The right hand of a reception robot is a paddle that gestures and glows, and this is its outward cover, below the wrist. With the datum at the light ring's centre on the hand's middle plane, the inner cover meets it on that plane, 82 mm forward to 79 mm back near the centre's height and about 68 mm down; the arm's cover meets it along a curve through 25 forward and 64 up, 25 back and 59 up, and 69 back and 34 up; the glued-in ring is 6.5 mm wide on a 114 x 84 mm ellipse whose long axis rises 38 degrees to the rear, and shows as two arcs with 6 mm gaps, one 100 degrees from that axis's rear end, measured over the top, and one opposite; and a metal plate's outer face lies 8 mm outboard, with screw holes 28 mm each way on the long axis. Visitors pull with up to 30 N; we need 1,000 a year.

Light must come through, yet the rim of the cover must not come away from its middle, which the screws hold. The ring's two slots are therefore separated by bridges 5.7 mm wide, which fit the 6 mm gaps between the arcs. The slots are 6.8 mm wide, 0.15 mm clear of the ring on each side, so the glue joint behind stays hidden.

The cover is moulded in ABS with a 2.6 mm wall. The skin, slots and supports all draw in one direction, outward from the middle plane.

Two 6 mm bosses stand on the long axis and bear on the metal plate. Their 2.3 mm holes take 2.9 mm thread-forming screws from the inner side, so no head shows. A straight 30 N pull is 15 N a screw; a pull at the rim levers on them and has to be tested. Both screws stand inside the ring, so the rim outside it hangs on the two bridges and the glued ring alone. A straight pull on the rim is 15 N a bridge: 15 x 6.8 / 2 = 51 N mm on a section modulus of 6.4 mm³, or 8 MPa, which ABS bears. A pull at one edge, up to 78 mm from the line through the bridges, also twists them: 30 x 78 / 2 = 1,170 N mm each on 9.7 mm³, or about 120 MPa in shear, which breaks ABS. The bridges alone therefore miss the 30 N there, and the glue must hold the rim: it has to run unbroken round the ring's flange, on both sides of the slots. Outside the slots the joint is 2.85 mm wide and about 340 mm long, with a section modulus of some 28,000 mm³: 30 / 970 + 2,340 / 28,000 = 0.11 MPa if the load spreads round the ring. Near the pull the glue peels and bears more, so the test must pull there too, with the ring glued in, and look for cracks at the bridges and for glue that lets go.

Round the parting edge a rebate 1.3 mm in from the skin receives the inner cover's lip.

CAD program (CadQuery, mm):

```python
"""Right outer hand, drawn as the left one and mirrored.

The origin is on the floor under the robot's middle; x runs to the robot's left, y to the rear and z up.
The ring's centre on the hand's middle plane lies at (-180, -87, 571).
"""

import math
import cadquery as cq

ARM_ROWS = [
    (502, -97, -85, -1, -1), (504, -114, -68, 4, 4), (510, -131, -56, 11, 11), (522, -150, -41, 18, 18),
    (542, -166, -24, 24, 24), (566, -169, -8, 28, 29), (595, -155, 6, 30, 32), (630, -122, 20, 29, 33),
    (665, -93, 31, 28, 31), (700, -77, 39, 26, 29), (740, -68, 45, 24, 27), (780, -62, 48, 21, 24),
    (815, -58, 47, 18, 21), (838, -52, 41, 17, 18), (855, -40, 30, 14, 14), (864, -26, 16, 7, 7), (868, -11, 1, -1, -1)]
ARM_X, ARM_FULLNESS, ARM_SUNK = 180, 2.3, 4
SEAM = 0.15
FAR = 1500
LEFT = (1, 0, 0)


def both(*spots):
    """The spots and their mirror images about the centre line."""
    return [(way * x, *rest) for x, *rest in spots for way in ((1, -1) if x else (1,))]


def polar(radius, degrees):
    return radius * math.cos(math.radians(degrees)), radius * math.sin(math.radians(degrees))


PILOT = 2.3
BOSS_D = 6
SHOULDER_X = 125
SHOULDER_T = 4
HOUSING_LENGTH = 53.5
SPIGOT = SHOULDER_T + 0.5
HOUSING_X = SHOULDER_X + SHOULDER_T - SPIGOT
LUG_HEIGHT = 5
ARM_PLATE_X, ARM_T = HOUSING_X + HOUSING_LENGTH + LUG_HEIGHT + 1, 4
ARM_FACE = ARM_PLATE_X + ARM_T
ARM_WALL, ARM_LAP, ARM_REBATE = 2.6, 1.5, 1.3
WRIST = [(-190, 657), (-135, 643), (-112, 635), (-95, 630), (-78, 630), (-62, 630), (-43, 622), (-18, 605), (20, 587), (70, 572)]
RING_AT, RING_HALF, RING_LEAN, RING_WIDTH, RING_GAP, RING_GAP_AT = (-87, 571), (57, 42), 38, 6.5, 6, 100
HAND_BOSSES = both((28, 0))  # in the ring's frame


def evened(rows, count):
    """Rows at even steps, on curves that pass through the given ones and never overshoot them."""
    steps = [math.hypot(b[0] - a[0], max(abs(v - u) for u, v in zip(a[1:], b[1:]))) for a, b in zip(rows, rows[1:])]
    rates = [[(v - u) / h for u, v in zip(a, b)] for a, b, h in zip(rows, rows[1:], steps)]
    slopes = [rates[0], *([2 * p * q / (p + q) if p * q > 0 else 0 for p, q in zip(a, b)] for a, b in zip(rates, rates[1:])), rates[-1]]
    out = []
    for i in range(count):
        s, k = i * sum(steps) / (count - 1), 0
        while k < len(steps) - 1 and s > steps[k]:
            s, k = s - steps[k], k + 1
        t, h = s / steps[k], steps[k]
        out.append([(1 + 2 * t) * (1 - t) ** 2 * a + t * (1 - t) ** 2 * h * p + t * t * (3 - 2 * t) * b + t * t * (t - 1) * h * q
                    for a, b, p, q in zip(rows[k], rows[k + 1], slopes[k], slopes[k + 1])])
    return out


def oval(fullness, count, degrees=360):
    """Points round a superellipse of unit size."""
    turns = [math.radians(degrees * k / count) for k in range(count + (degrees < 360))]
    reach = [(abs(math.cos(t)) ** fullness + abs(math.sin(t)) ** fullness) ** (-1 / fullness) for t in turns]
    return [(r * math.cos(t), r * math.sin(t)) for r, t in zip(reach, turns)]


def lofted(sections, inset=0):
    """A smooth solid through sections of points (anticlockwise, rising in z), its skin moved in by inset."""
    wires, last, n = [], len(sections) - 1, len(sections[0])
    for i, row in enumerate(sections):
        points = []
        for j, p in enumerate(row):
            along = row[min(j + 1, n - 1)] - row[max(j - 1, 0)]
            up = sections[min(i + 1, last)][j] - sections[max(i - 1, 0)][j]
            points.append(p - along.cross(up).normalized() * inset)
        if i in (0, last):
            level = sum(p.z for p in points) / n
            points = [cq.Vector(p.x, p.y, level) for p in points]
        curve = cq.Edge.makeSpline(points, parameters=[float(k) for k in range(n)])
        wires.append(cq.Wire.assembleEdges([curve, cq.Edge.makeLine(points[-1], points[0])]))
    return cq.Solid.makeLoft(wires)


def arm(side, inset=0):
    """The inner (-1) or outer (1) half of the left arm."""
    sections = []
    for z, front, back, inner, outer in evened(ARM_ROWS, 44):
        depth = (outer if side > 0 else inner) + ARM_SUNK
        sections.append([cq.Vector(ARM_X + side * (depth * v - ARM_SUNK), (front + back) / 2 - side * (back - front) / 2 * u, z)
                         for u, v in oval(ARM_FULLNESS, 16, 180)])
    return cq.Workplane(obj=lofted(sections, inset))


def rod(start, way, d, length, draft):
    """A round rod from start along way; with draft it narrows, with a negative draft it widens."""
    end = d / 2 - length * math.tan(math.radians(draft))
    return cq.Solid.makeCone(d / 2, end, length, cq.Vector(*start), cq.Vector(*way))


RING_PLANE = cq.Plane(origin=(0, *RING_AT), xDir=(0, *polar(1, RING_LEAN)), normal=LEFT)


def on_hand(spots):
    """Spots in the light ring's frame as y and z."""
    return [RING_PLANE.toWorldCoords((*p, 0)).toTuple()[1:] for p in spots]


def arm_side(side):
    low, high = (ARM_X + 0.1, FAR) if side > 0 else (0, ARM_X - 0.1)
    return cq.Workplane(origin=(low, 0, 0)).box(high - low, 2 * FAR, 2 * FAR, centered=(False, True, True))


def wrist():
    """All that lies below the wrist seam."""
    line = [(y, z - SEAM) for y, z in WRIST]
    return (
        cq.Workplane("YZ", origin=(140, 0, 0))
        .spline(line)
        .lineTo(line[-1][0], 480)
        .lineTo(line[0][0], 480)
        .close()
        .extrude(90)
    )


def ring_band(width, gap):
    """The prism of the light ring, broken by its two bridges."""
    plane = cq.Workplane(RING_PLANE).workplane(offset=ARM_X + 3)
    bridges = plane.transformed(rotate=(0, 0, RING_GAP_AT)).rect(200, gap).extrude(34)
    return (
        cq.Workplane(RING_PLANE)
        .workplane(offset=ARM_X + 3)
        .ellipse(RING_HALF[0] + width / 2, RING_HALF[1] + width / 2)
        .ellipse(RING_HALF[0] - width / 2, RING_HALF[1] - width / 2)
        .extrude(34)
        .cut(bridges)
    )


def arm_wall_x(y, z):
    """Where the inner face of the outer arm shell lies."""
    _, front, back, _, outer = min(evened(ARM_ROWS, 300), key=lambda row: abs(row[0] - z))
    rise = (1 - abs((2 * y - front - back) / (back - front)) ** ARM_FULLNESS) ** (1 / ARM_FULLNESS)
    return ARM_X + (outer + ARM_SUNK) * rise - ARM_SUNK - ARM_WALL - 0.5


def lap(inset, length):
    """The inner shell's outline on the parting plane, drawn straight on into the outer shell."""
    outline = arm(-1, inset).intersect(arm_side(-1)).faces(">X").val()
    return cq.Solid.extrudeLinear(outline, cq.Vector(length, 0, 0))


def make_left_outer_hand():
    bosses = on_hand(HAND_BOSSES)
    room = arm(1, ARM_WALL)
    for y, z in bosses:
        room = room.cut(rod((ARM_FACE, y, z), LEFT, BOSS_D, 35, -0.7))

    shell = arm(1).intersect(arm_side(1)).cut(room).cut(lap(ARM_REBATE, ARM_LAP + 0.3))
    for y, z in bosses:
        shell = shell.cut(rod((ARM_FACE - 1, y, z), LEFT, PILOT, round(arm_wall_x(y, z) - ARM_FACE) + 1, 0.5))
    return shell.cut(ring_band(RING_WIDTH + 0.3, RING_GAP - 0.3)).intersect(wrist())


result = make_left_outer_hand().mirror("YZ")
```
